The drive of a 400 V transfer switch sits in a steel frame. We need the rear half of its housing, pushed on from behind once the frame is bolted together. Millimetres: x from its left edge, z from the lower mounting ears, D from the cabinet's plate.

- Front cover: rim at D 74, x 0 to 187, z 28 to 328. Tapping screws 2.9 at x 7.1, 82.6 and 140.2, z 34 and 322; a seventh, at x 7.1, z 198.5, clamps at D 110. Two circuit boards and their plate, at D 79 to 102, leave a 10 mm opening round its axis. A rebate in the rim, 1.7 deep, takes a lip: x 1.2 to 2.8 above z 42.7, and z 325.2 to 326.8 as far as x 145.1.
- Frame tabs: M5 threads at x 86.5, z 76 and 262; rear faces D 5.5.
- Frame plate: x 172.5 to 175.5, leaves below at D 10 to 71. Its upper ear fills x 150.1 to 175.5 above z 308.5.
- Magnets: x 100.5 to 172.5, above z 196, back to D 5.
- Below the magnets, x 100.5 to 142.5: a swinging lever, z 83 to 109, and a guide roller, z 126 to 150, back to D 4; a wheel's horn swings past the roller, z 144 to 153, back to D 5.
- Poles, right: shaft and wires cross, z 48 to 274.

-25 to 70 °C; 3,000 a year.

The frame is complete before this tray goes on, so the openings for plate, ear and poles all run out to the front rim. I mould it in PC-ABS V0, which is flame-retardant, with main walls from 2.5 mm, 1.5 mm in the screw columns, 2 mm in the tower and 1.7 mm in its boss, and at least 0.6° draft. Only the sleeve holes, 2.5 mm long, are straight. The frame plate's slot has its draft along z, so a slide from below must form it.

Ribs 1.3 mm thick stiffen the floor. They reach D 7, but the magnets come back to D 5, so the ribs stay out of that field. Below it, the rib at z 112 runs between lever and roller, and the one at z 165 above the horn.

At each frame tab a pad rises to D 5.5. An 11 mm pocket, 3 mm deep from behind, sinks the M5 button head clear of the cabinet's plate. The 8.1 mm hole takes a steel sleeve, because plastic alone would creep under the screw.

Six columns on the walls carry 2.3 mm pilot holes for the cover's screws. The seventh screw is far forward, so a 17 x 17 mm tower carries a boss up to D 110. Columns and tower are cored from behind, which keeps their walls thin and avoids sink marks.

The model, in CadQuery:

```python
"""Mechanism base. x and z are the brief's; its D runs along -y, so y = -D."""

import math
import cadquery as cq

DRAFT = 0.6  # degrees, on all mouldings
CORE_DRAFT, SHUT_OFF = 1, 3  # degrees, inside deep walls and at the edges of windows in them
WALL, RIB_T, RIB_H, LIP_T, LIP_H = 2.5, 1.3, 4.5, 1.2, 1.5  # housings
EDGE_R = 0.5
CORNER_R, ROOT_R = 1.5, 0.7  # inside the housings
PLATE_GAP = 0.3  # round the frame plate where it leaves the base
GATE_PAD, GATE_DRILL = (14, 1.2), (6, 0.1)  # at a sprue: diameter, depth
PLATE_T = 3
PLAY = 0.2
PILOT = 2.3
PILOT_DEEP = 9
SCREW_SLEEVE, HEAD_POCKET = (8, 6), 11  # where an M5 screw clamps a moulding: the sleeve's outside and bore, the room for the head
MECH_W = 187
MECH_SEAM = 74
BASE_Z, BODY_Z = (28, 328), (38, 308.5)
NOTCH_X, NOTCH_Z = (149.8, 175.5), 308
TOP_SCREWS = [(7.1, 322), (82.6, 322), (140.2, 322)]
LOW_SCREWS = [(x, 34) for x, _ in TOP_SCREWS]
COLUMN_X, COLUMN_H = [(1.5, 11.4), (78.3, 86.9), (135.9, 148.3)], 9
BASE_RIBS_X, BASE_RIBS_Z, BASE_GATE = (32, 62, 155), (55, 112, 165, 230, 285), (93.5, 180)
BASE_WINDOW_Z = (43, 276)
BAY_FLOOR_D = 112.5
BAY_SCREW = (7.1, 198.5)
TOWER_X, TOWER_H = (1, 18), 17
SIDE_PLATE_X = 97.5
LEFT_PLATE_X = 172.5
CAGE_X = (SIDE_PLATE_X + PLATE_T, LEFT_PLATE_X)
PLATE_D = (10, 147)
FLANGE_Z = 311.5
MECH_TABS_Z = (76, 262)
REAR_TAB_L = 22
REAR_TAB_D = 5.5


def span(middle, width):
    return middle - width / 2, middle + width / 2


def inset(ends, by):
    return ends[0] + by, ends[1] - by


def rect(u, v):
    """The corners of a rectangle between the ends u and v."""
    return [(u[0], v[0]), (u[1], v[0]), (u[1], v[1]), (u[0], v[1])]


def narrowing(start, end, draft):
    """How far each side moves in between start and end."""
    return abs(end - start) * math.tan(math.radians(draft))


def prism(plane, section, start, end, draft):
    """A flat-sided solid between two offsets of the plane; section(by) gives its corners, inset by that much. With draft it narrows toward the end."""
    place = cq.Plane.named(plane)
    first = [place.toWorldCoords((u, v, start)) for u, v in section(0)]
    last = [place.toWorldCoords((u, v, end)) for u, v in section(narrowing(start, end, draft))]
    sides = [[a, b, d, c] for a, b, c, d in zip(first, first[1:] + first[:1], last, last[1:] + last[:1])]
    faces = [cq.Face.makeFromWires(cq.Wire.makePolygon(points, close=True)) for points in [first, last, *sides]]
    return cq.Workplane(obj=cq.Solid.makeSolid(cq.Shell.makeShell(faces)))


def block(u, v, start, end, draft, plane="XZ"):
    """A drafted block between the ends u and v."""
    return prism(plane, lambda by: rect(inset(u, by), inset(v, by)), start, end, draft)


def rounded_block(x, z, r, start, end, draft):
    """A drafted block along D, with corners of radius r at its start."""
    core_x, core_z = inset(x, r), inset(z, r)
    solid = prism("XZ", lambda by: rect(inset(x, by), core_z), start, end, draft)
    solid = solid.union(prism("XZ", lambda by: rect(core_x, inset(z, by)), start, end, draft))
    corner = cq.Solid.makeCone(r, r - narrowing(start, end, draft), end - start, angleDegrees=90)
    for i, (u, v) in enumerate(rect(core_x, core_z)):
        place = cq.Location((u, -start, v), (1, 0, 0), 90) * cq.Location((0, 0, 0), (0, 0, 1), 180 + 90 * i)
        solid = solid.union(cq.Workplane(obj=corner.moved(place)))
    return solid


def discs(dia, centres, start, end, draft=DRAFT):
    """Drafted discs along D."""
    r = dia / 2
    cones = [
        cq.Solid.makeCone(
            r,
            r - narrowing(start, end, draft),
            abs(end - start),
            cq.Vector(x, -start, z),
            cq.Vector(0, start - end, 0),
        )
        for x, z in centres
    ]
    return cq.Workplane(obj=cq.Compound.makeCompound(cones))


MECH_TAB_SCREWS = [(CAGE_X[0] - REAR_TAB_L + 8, z) for z in MECH_TABS_Z]


def base_rim(by=0):
    (x0, x1), (z0, z1), (n0, n1) = inset((0, MECH_W), by), inset(BASE_Z, by), inset(NOTCH_X, -by)
    return [(x0, z0), (x1, z0), (x1, z1), (n1, z1), (n1, NOTCH_Z - by), (n0, NOTCH_Z - by), (n0, z1), (x0, z1)]


def screw_columns(by=0):
    """A column on the base's wall at each screw; those near a corner run into it."""
    return [(inset(x, by), span(z, COLUMN_H - 2 * by)) for screws in (TOP_SCREWS, LOW_SCREWS) for x, (_, z) in zip(COLUMN_X, screws)]


def mechanism_lip(by=0):
    """The lip on the base's rim, along the side at x = 0 and the top."""
    x0, x1 = inset((WALL - LIP_T, WALL), by)
    z0, z1 = inset((BASE_Z[1] - WALL, BASE_Z[1] - WALL + LIP_T), by)
    x_end, z_end = NOTCH_X[0] - 2 * WALL - by, BODY_Z[0] + 2 * WALL + by
    return [(x0, z_end), (x1, z_end), (x1, z0), (x_end, z0), (x_end, z1), (x0, z1)]


sill, width = WALL + RIB_H, (0, MECH_W)
ribs = [
    *[(span(x, RIB_T), BASE_Z) for x in BASE_RIBS_X[:2]],
    *[(span(x, RIB_T), (BASE_Z[0], BASE_RIBS_Z[2])) for x in BASE_RIBS_X[2:]],  # they stop short of the magnets
    *[(width, span(z, RIB_T)) for z in BASE_RIBS_Z[:3]],
    *[((0, BASE_RIBS_X[1]), span(z, RIB_T)) for z in BASE_RIBS_Z[3:]],
]

# the housing, rounded at every edge but those at its seam
base = prism("XZ", base_rim, MECH_SEAM, 0, DRAFT).edges("not(<Y)").fillet(EDGE_R)

# its core, round the ribs on the floor
room = prism("XZ", lambda by: base_rim(WALL + by), MECH_SEAM, WALL, CORE_DRAFT)
room = room.edges("not(<Y or >Y)").fillet(CORNER_R)
for x, z in ribs:
    room = room.cut(block(x, z, WALL, sill, DRAFT))
room = room.edges(">Y").fillet(ROOT_R)
base = base.cut(room)

base = base.union(prism("XZ", mechanism_lip, MECH_SEAM, MECH_SEAM + LIP_H, CORE_DRAFT))

# thicker wall behind the sprue, whose stub is drilled off below the face
base = base.union(discs(GATE_PAD[0], [BASE_GATE], WALL, WALL + GATE_PAD[1], 60))
drill_d, drill_deep = GATE_DRILL
drilling = (
    cq.Workplane("XY", origin=(BASE_GATE[0], 0, BASE_GATE[1]))
    .polyline([(0, 0), (drill_d / 2, 0), (drill_d / 2, -drill_deep), (0, -drill_deep - 0.3 * drill_d)])
    .close()
    .revolve(360, (0, 0, 0), (0, 1, 0))
)
base = base.cut(drilling)

# hollow screw columns
for x, z in screw_columns():
    base = base.union(block(x, z, 1, MECH_SEAM, DRAFT))
for x, z in screw_columns(1.5):
    base = base.cut(rounded_block(x, z, 0.75, 0, MECH_SEAM - WALL, DRAFT))
base = base.union(discs(6.4, TOP_SCREWS + LOW_SCREWS, MECH_SEAM, MECH_SEAM - PILOT_DEEP))
base = base.cut(discs(PILOT, TOP_SCREWS + LOW_SCREWS, MECH_SEAM, MECH_SEAM - PILOT_DEEP))

# hollow tower for the seventh screw
base = base.union(block(TOWER_X, span(BAY_SCREW[1], TOWER_H), 1, MECH_SEAM, CORE_DRAFT))
base = base.union(discs(7.4, [BAY_SCREW], MECH_SEAM, BAY_FLOOR_D - WALL))
base = base.cut(rounded_block(inset(TOWER_X, 2), span(BAY_SCREW[1], TOWER_H - 4), 2, 0, MECH_SEAM - WALL, CORE_DRAFT))
base = base.cut(discs(4, [BAY_SCREW], MECH_SEAM - WALL, BAY_FLOOR_D - WALL - PILOT_DEEP))
base = base.cut(discs(PILOT, [BAY_SCREW], BAY_FLOOR_D - WALL, BAY_FLOOR_D - WALL - PILOT_DEEP))

# pads in the floor for the frame's rear tabs, with the screws' heads sunk from behind
base = base.union(discs(HEAD_POCKET + 2 * WALL, MECH_TAB_SCREWS, WALL, REAR_TAB_D))
base = base.cut(discs(HEAD_POCKET, MECH_TAB_SCREWS, 0, REAR_TAB_D - WALL))
base = base.cut(
    cq.Workplane("XZ").pushPoints(MECH_TAB_SCREWS).circle((SCREW_SLEEVE[0] + PLAY / 2) / 2).extrude(REAR_TAB_D)
)

# the opening in the wall toward the poles
base = base.cut(block(span(MECH_W, 20), BASE_WINDOW_Z, MECH_SEAM, sill, SHUT_OFF))

# the opening in the notch's corner, round the bend between the frame plate and its upper ear
base = base.cut(
    block(span(NOTCH_X[1], 16), (FLANGE_Z - 12, FLANGE_Z), MECH_SEAM, PLATE_D[0] - PLATE_GAP, SHUT_OFF)
)

# the slot by which the frame plate leaves the base
base = base.cut(
    block(
        (LEFT_PLATE_X - PLATE_GAP, LEFT_PLATE_X + PLATE_T + PLATE_GAP),
        (-MECH_SEAM - LIP_H, PLATE_GAP - PLATE_D[0]),
        BASE_Z[0],
        BASE_Z[0] + 2 * WALL,
        CORE_DRAFT,
        plane="XY",
    )
)

result = base
```
